- Carries the hydraulic travel unit at the rear of one track of a 3.5 t crawler. Datum: the sprocket's axis.
- Travel unit: its 179.6 mm body passes through the part. Its flange has nine M12 threads on a 215 mm circle, one straight above the axis.
- Track beam: 114.3 mm square, centre 13 mm above the axis, ending 255 mm ahead of it. Its inner wall touches the part's outer face.
- Frame leg: its rear face stands 362 mm ahead of the axis.
- Last road wheel: 180 mm diameter, 378 mm ahead and 132 mm below; it turns under the part.
- Track: its guide horns sweep in to a radius of 162 mm.
- Two horizontal ribs meet the inner face, 11 mm below and 53 mm above the axis.
- Load: 3,000 N m, and 14 kN of track pull acting 57 mm outboard of the outer face.
- Mud and water. 80 a year.

The pull acts outside the plate, so bending decides its thickness. Where the beam ends, the plate is about 165 mm high. At 19.05 mm thick, 14 kN on a lever of 67 mm to its middle gives about 95 MPa, even without the ribs. Compression, as the track draws the sprocket toward the beam, and the unit's torque add up to 50 at one edge, and S355 plate carries that easily.

It is laser-cut in one flat piece. The 180 mm hole centres the travel unit with 0.2 mm of play at each side, and the nine 13.5 mm bolt holes are drilled in a jig.

Round the axis the edge is an arc of 140 mm radius. That leaves 26 mm of steel outside the bolt holes and 22 mm of air to the guide horns. Ahead of it the plate narrows, laps the beam by 107 mm for its welds, and butts against the leg. There its lower edge runs 33 mm below the axis, which keeps it 9 mm over the road wheel.

The model, in FreeCAD:

```python
"""Drive plate."""

import math
import FreeCAD as App
import Part
from FreeCAD import Vector


def ring_of(count, diameter, start=0):
    return [(diameter / 2 * math.cos(a), diameter / 2 * math.sin(a)) for a in (math.radians(start + 360 * k / count) for k in range(count))]


AXIS = [(0, 0)]  # a pattern of one, in the middle
T19 = 19.05
CLEAR = {4: 4.5, 5: 5.5, 6: 6.6, 8: 9, 10: 11, 12: 13.5, 16: 17.5}  # ISO 273 clearance holes
SPROCKET = (960, 273, 202)  # x, z, radius under the track
WHEEL_R = 90
WHEEL_Z = 141
MOTOR_D = 180
CASE_BOLTS = ring_of(9, 215, 10)
BEAM = 114.3
BEAM_Z = 286
TUBE = 76.2
PORTAL_XS = (-640, -50, 560)
BEAM_TOP = BEAM_Z + BEAM / 2
LEG_BOTTOM = WHEEL_Z + WHEEL_R + 9  # clear of the road wheels


def outline(points):
    """Edges of an open polyline; a third number rounds that corner."""
    edges = []
    start = Vector(*points[0][:2], 0)
    for before, (x, y, *radius), after in zip(points, points[1:], points[2:]):
        p = Vector(x, y, 0)
        a = (Vector(*before[:2], 0) - p).normalize()
        b = (Vector(*after[:2], 0) - p).normalize()
        half = a.getAngle(b) / 2
        leg = radius[0] / math.tan(half) if radius else 0
        edges.append(Part.LineSegment(start, p + a * leg).toShape())
        if radius:
            middle = p + (a + b).normalize() * (radius[0] * (1 / math.sin(half) - 1))
            edges.append(Part.Arc(p + a * leg, middle, p + b * leg).toShape())
        start = p + b * leg
    edges.append(Part.LineSegment(start, Vector(*points[-1][:2], 0)).toShape())
    return edges


def holes(diameter, points):
    return [Part.makeCylinder(diameter / 2, T19 + 2, Vector(x, y, -T19 / 2 - 1)) for x, y in points]


def make_drive_plate():
    front, low, high = PORTAL_XS[2] + TUBE / 2 - SPROCKET[0], LEG_BOTTOM - SPROCKET[1], BEAM_TOP - SPROCKET[1]
    edges = outline([(0, 140), (-240, 140, 100), (front, high), (front, low), (-255, low, 40), (-60, -140, 140), (0, -140)])
    edges.append(Part.Arc(Vector(0, -140, 0), Vector(140, 0, 0), Vector(0, 140, 0)).toShape())
    profile = Part.Face(Part.Wire(edges))
    profile.translate(Vector(0, 0, -T19 / 2))
    plate = profile.extrude(Vector(0, 0, T19))
    return plate.cut(holes(MOTOR_D, AXIS) + holes(CLEAR[12], CASE_BOLTS))


result = make_drive_plate()
Part.show(result)
```
